The job is the underside of a toy aircraft's folding arm. It closes the gearbox, and the craft stands on it.

Datum: hinge axis at the parting plane, x outward, z up; your part hangs below z 0. The arm above is 9.3 mm wide, centred on y 4, and rounded to 4.2 mm about the hinge. It has 0.95 mm pilots, 3 mm deep, at (44.5, -0.8), (44.5, 8.8), (57.9, 4) and (10.4, 4), the last in a 2.2 mm spigot that stands down 0.4. Its gear dome is 11.5 mm across inside, round the rotor's axis at (50.5, 4).

A 7 mm motor lies at y 4, z 0, from x 23 to 43, with a 3.5 mm pinion ahead. Its two 0.6 mm leads run back through the root and up the arm's hollow hinge post. The rotor shaft ends at z -4.2 in a 3 × 2 mm bush with a 4 × 0.4 flange, running face at z -1.85. A press tool must reach the shaft's end from below.

The body's shelf is at z -3.5, with a 4.15 mm socket 2 mm deep, and under the swinging arm it ends within 11.5 mm of the hinge. Ground is at z -8. Load: 10 N down at the rotor. 200,000 yearly.

Everything here opens up or down, so ABS in a straight-pull mould suits it, with 1.1 mm walls along the beam.

The two bushes must share one line. A lip 0.7 mm high rises into the arm's dome with 0.05 mm of gap at its rim, and is cut away where the pinion comes through. The bush itself sits between six crush ribs.

Below the gear the cup narrows to a foot that ends at z -8. A 2.2 mm bore through it lets the press tool back the shaft. The ring left at the ground is about 5.6 mm², so 10 N puts 1.8 MPa on it.

Screw pads are 1.5 mm thick, which leaves 2.5 mm of a 1.2 × 4 screw in the arm. The root's screw head is sunk, clear of the shelf.

The hinge post is 4 mm across and 2 mm long. Its end is tapered by 0.5 mm, because it has to find its socket unseen. Three saddles of 6.91 mm hold the motor's lower half.

CAD program (build123d, mm):

```python
"""Rear left arm cover."""

import math
from functools import cache
from typing import NamedTuple
from build123d import *

WALL = 1
DRAFT = 2
RIB_DRAFT = 0.5
GAP = 0.1  # round a piece that is set into another
CLEAR_D = 1.4
COUNTERBORE_D = 2.9


class End(NamedTuple):
    """The pair of arms at one end of the body."""
    pivot_x: float
    pivot_y: float
    level: float  # of the motor's axis
    length: float  # from pivot to rotor
    way: int  # -1 toward the nose, 1 toward the tail
    fold: float


FRONT = End(14.9, -13.6, 27, 54.5, -1, 118)
REAR = End(16.3, 24.2, 8, 50.5, 1, 119)
SPREAD = 31  # degrees between an open arm and the line straight across the body
ARM_W, ARM_TOP_W, ARM_H, ARM_WALL = 9.3, 5.5, 4.7, 1.1
ARM_OFFSET = 4  # of the centre line from the pivot
ROOT_H, ROOT_R, ROOT_NECK = 3.4, 4.2, 8
HEEL = 2.1  # from the pivot to the root's inboard face
STEP_OUTER, STEP_INNER, STEP_RUN = 10.6, 15.1, 0.8
ROOT_SCREW = 10.4
SPIGOT_D, SPIGOT_H = 2.2, 0.4
POST_D = 4
POST_BORE = 2.2
LOWER_POST_H, LOWER_POST_TAPER = 2, 0.5  # it finds the belly's socket blind
BUMP_R, BUMP_REACH, BUMP_SWELL = 0.6, 4.75, 2.5  # detent bumps on a front cover's root; this one has none
VENT_AT = 16.5
VENT_PITCH = 3.5
POD_R = 6.75
POD_NECK_R = 2.7
EAR_D = 3.6
EARS = ((-6, 4.8), (-6, -4.8), (7.4, 0))  # from the rotor
EAR_PAD, CUP_R, CUP_H, POD_LIP_H = 1.5, 5.9, 3.1, 0.7
FOOT_R, FOOT_BORE = 2.3, 2.2  # open, so that an anvil backs the shaft when its hub is pressed on
PINION_WAY, RIB_T = 4.6, 1.15
MOTOR_D = 7
MOTOR_L = 20
MOTOR_AT = 7.5  # front face from the rotor
MOTOR_END_PLAY = 0.3
SADDLES = (VENT_AT - VENT_PITCH / 2, VENT_AT + VENT_PITCH / 2, MOTOR_AT + MOTOR_L - 2.5)  # from the rotor
SQUEEZE = 0.09
CRUSH_RIBS, CRUSH_RIB_R, CRUSH = 6, 0.25, 0.06  # in the bushes' seats
CROWN_HUB_FOOT = -1.7
BUSH_D = 3
BUSH_L = 2
BUSH_FLANGE_T = 0.4
FLOAT_DOWN = 0.15
LOWER_BUSH = CROWN_HUB_FOOT - FLOAT_DOWN
ON_BASE = (Align.CENTER, Align.CENTER, Align.MIN)


def tan(degrees):
    return math.tan(math.radians(degrees))


def turned(point, degrees):
    return tuple(Vector(point).rotate(Axis.Z, degrees))[:2]


def symmetric(half):
    """A closed outline from its +x half."""
    return [*half, *((-x, y) for x, y in reversed(half))]


def box_plan(x0, x1, y0, y1):
    return (x0, y0), (x1, y0), (x1, y1), (x0, y1)


def prism(plan, start, end, inset=0, angle=DRAFT):
    """An outline (points or a sketch) drawn up or down from the height start, narrowing by the draft."""
    with BuildPart() as block:
        with BuildSketch(Plane.XY.offset(start)):
            add(plan) if isinstance(plan, Sketch) else Polygon(*plan, align=None)
            if inset:
                offset(amount=-inset, kind=Kind.INTERSECTION)
        extrude(amount=end - start)
        if angle:
            draft(block.faces().filter_by(Axis.Z, reverse=True), Plane((0, 0, start), z_dir=(0, 0, end - start)), angle)
    return block.part


def peg(x, y, d, start, end, angle=RIB_DRAFT):
    """A round boss or core pin of diameter d at the height start, narrowing toward end."""
    height = abs(end - start)
    with BuildPart() as cone:
        with Locations(Plane((x, y, start), z_dir=(0, 0, end - start))):
            Cone(d / 2, d / 2 - height * tan(angle), height, align=ON_BASE) if angle else Cylinder(d / 2, height, align=ON_BASE)
    return cone.part


def revolved(profile, x=0, y=0):
    """A body of revolution from (radius, height) points."""
    with BuildPart() as body:
        with BuildSketch(Plane.XZ):
            Polygon(*profile, align=None)
        revolve(axis=Axis.Z)
    return body.part.translate((x, y, 0))


ARM_INNER, ARM_OUTER = ARM_OFFSET - ARM_W / 2, ARM_OFFSET + ARM_W / 2
NECK = (ROOT_NECK, ARM_INNER)
RAMP_START = turned((ROOT_R, 0), math.degrees(math.atan2(ARM_INNER, ROOT_NECK) - math.acos(ROOT_R / math.hypot(*NECK))))
HEEL_START = turned((-HEEL, math.sqrt(ROOT_R**2 - HEEL**2)), -SPREAD)
HEEL_CORNER = (ARM_OUTER * tan(SPREAD) - HEEL / math.cos(math.radians(SPREAD)), ARM_OUTER)
CUP_SEAT = BUSH_FLANGE_T - LOWER_BUSH
CUP = ((0, 0), (POD_R, 0), (POD_R - 0.05, WALL), (CUP_R, WALL), (CUP_R - 0.1, CUP_H), (FOOT_R + 0.4, ARM_H + 0.2), (FOOT_R, ARM_H + 0.6),
       (FOOT_R - 0.2, REAR.level - 0.4), (FOOT_R - 0.6, REAR.level), (0, REAR.level))
CUP_ROOM = ((0, 0), (CUP_R - WALL, 0), (CUP_R - WALL - 0.1, CUP_H - 0.6), (FOOT_R + 0.3, ARM_H - WALL), (FOOT_R, CUP_SEAT), (0, CUP_SEAT))


def arm_plan(tip):
    with BuildSketch() as plan:
        with BuildLine():
            Polyline(RAMP_START, NECK, (tip, ARM_INNER), (tip, ARM_OUTER), HEEL_CORNER, HEEL_START)
            ThreePointArc(HEEL_START, (-ROOT_R, 0), RAMP_START)
        make_face()
    return plan.sketch


def arm_ridge(tip, depth):
    """The bevelled back of the arm, from the slanted step to tip, depth under the skin."""
    foot = ROOT_H - depth
    knee = ROOT_H - 0.4 * depth
    half = lambda z: ARM_W / 2 - depth - z * tan(DRAFT)
    section = [(half(foot), foot), *([(half(knee), knee)] if depth else []), (ARM_TOP_W / 2 - 0.4 * depth, ARM_H - depth)]
    along = Vector(STEP_INNER - STEP_OUTER, -ARM_W, 0).normalized()
    facing = along.cross(Vector(0, 0, -1)) * (ARM_H - ROOT_H) - Vector(0, 0, STEP_RUN)
    with BuildPart() as ridge:
        with BuildSketch(Plane.YZ), Locations((ARM_OFFSET, 0)):
            Polygon(*symmetric(section), align=None)
        extrude(amount=tip)
        split(bisect_by=Plane((STEP_OUTER, ARM_OUTER, ROOT_H), z_dir=facing).offset(depth), keep=Keep.TOP)
    return ridge.part


@cache
def arm_beam(end, depth=0):
    """Root and beam of one half, above the seam; with a depth, the room inside as far as the motor's front face."""
    tip = end.length - (MOTOR_AT - GAP / 2 - depth if depth else POD_NECK_R)
    with BuildPart() as beam:
        add(prism(arm_plan(tip), 0, ROOT_H - depth, inset=depth))
        add(arm_ridge(tip - depth - ROOT_H * tan(DRAFT), depth))
    return beam.part


def arm_half(end, pod, pod_room, ear_height, boss_d, post_h, post_taper):
    """What arm and cover share, both drawn above the seam: walls, ears, motor saddles and the hollow pivot post."""
    rotor, motor_rear = end.length, end.length - MOTOR_AT - MOTOR_L - MOTOR_END_PLAY
    with BuildPart() as room:
        add(arm_beam(end, ARM_WALL))
        with Locations(*((rotor - at, ARM_OFFSET, 0) for at in SADDLES)):
            add(prism(box_plan(-RIB_T / 2, RIB_T / 2, -ARM_W, ARM_W), ARM_H, 0, angle=RIB_DRAFT), mode=Mode.SUBTRACT)
        with BuildSketch(Plane.YZ.offset(motor_rear + 1)), Locations((ARM_OFFSET, 0)):
            Circle((MOTOR_D - SQUEEZE) / 2)
        extrude(amount=MOTOR_L - 2)
        for side in (1, -1):  # the motor's rear stops
            edges = sorted(ARM_OFFSET + side * y for y in (PINION_WAY / 2, ARM_W))
            add(prism(box_plan(motor_rear - RIB_T, motor_rear, *edges), ARM_H, 0, angle=RIB_DRAFT), mode=Mode.SUBTRACT)
        add(peg(ROOT_SCREW, ARM_OFFSET, boss_d, ROOT_H + WALL, 0), mode=Mode.SUBTRACT)
        add(prism(box_plan(rotor - MOTOR_AT - 1, rotor - POD_NECK_R - 1, ARM_OFFSET - PINION_WAY / 2, ARM_OFFSET + PINION_WAY / 2), 0, ARM_H - ARM_WALL))
        add(revolved(pod_room, rotor, ARM_OFFSET))
    with BuildPart() as half:
        add(arm_beam(end))
        add(revolved(pod, rotor, ARM_OFFSET))
        with BuildPart(mode=Mode.PRIVATE) as ear:
            add(peg(0, 0, EAR_D, 0, ear_height, DRAFT))
            fillet(ear.edges().group_by(Axis.Z)[-1], 0.3)
        with Locations(*ear_places(end)):
            add(ear.part)
        with Locations((0, 0, ROOT_H)):
            Cylinder(POST_D / 2, post_h, align=ON_BASE)
        chamfer(half.edges().filter_by_position(Axis.Z, ROOT_H + post_h - 0.01, ROOT_H + post_h + 0.01).filter_by_position(Axis.X, -POST_D, POST_D), post_taper)
        add(room.part, mode=Mode.SUBTRACT)
        Hole(POST_BORE / 2)
    return half.part


def ear_places(end):
    return [(end.length + x, ARM_OFFSET + y) for x, y in EARS]


def arm_screw_places(end):
    return [*ear_places(end), (ROOT_SCREW, ARM_OFFSET)]


def bump_places(end):
    """Where a front cover's two bumps stand: a grooved spring finger in the body catches one when the arm is open and the other when it is folded."""
    return [turned((BUMP_REACH - BUMP_R, 0), 180 - SPREAD + fold) for fold in (0, end.fold)]


def bumps(end):
    """They swell away from the seam, so that they bear on the finger's tip."""
    top = ROOT_H - 2 * GAP
    return [revolved(((0, 0), (BUMP_R / 3, 0), (BUMP_R, BUMP_SWELL), (BUMP_R, top), (0, top)), *at) for at in bump_places(end)]


def bush_seat(end, depth):
    """A clear bore whose crush ribs grip the bush."""
    with BuildPart() as bore:
        with BuildSketch(), Locations((end.length, ARM_OFFSET)):
            Circle((BUSH_D + GAP) / 2)
            with PolarLocations((BUSH_D - CRUSH) / 2 + CRUSH_RIB_R, CRUSH_RIBS):
                Circle(CRUSH_RIB_R, mode=Mode.SUBTRACT)
        extrude(amount=depth)
    return bore.part


@cache
def arm_cover(end):
    with BuildPart() as cover:
        add(arm_half(end, CUP, CUP_ROOM, EAR_PAD, COUNTERBORE_D + 1.6, LOWER_POST_H, LOWER_POST_TAPER))
        with BuildSketch(), Locations((end.length, ARM_OFFSET)):  # the lip that centres the two bushes on each other
            Circle(POD_R - WALL - GAP / 2)
            Circle(CUP_R - WALL + GAP / 2, mode=Mode.SUBTRACT)
            Rectangle(2 * POD_R, PINION_WAY + 1, align=(Align.MAX, Align.CENTER), mode=Mode.SUBTRACT)
        extrude(amount=-POD_LIP_H)
        if end == FRONT:
            add(bumps(end))
        with Locations(*arm_screw_places(end)):
            Hole(CLEAR_D / 2, EAR_PAD)
            add(peg(0, 0, COUNTERBORE_D + 0.1, ARM_H, EAR_PAD, 1), mode=Mode.SUBTRACT)
        with Locations((ROOT_SCREW, ARM_OFFSET)):
            Hole((SPIGOT_D + GAP) / 2, SPIGOT_H + GAP)
        add(bush_seat(end, CUP_SEAT + BUSH_L + 0.3), mode=Mode.SUBTRACT)
        add(peg(end.length, ARM_OFFSET, FOOT_BORE, CUP_SEAT, REAR.level), mode=Mode.SUBTRACT)
    return cover.part.mirror(Plane.XY)


result = arm_cover(REAR)
```
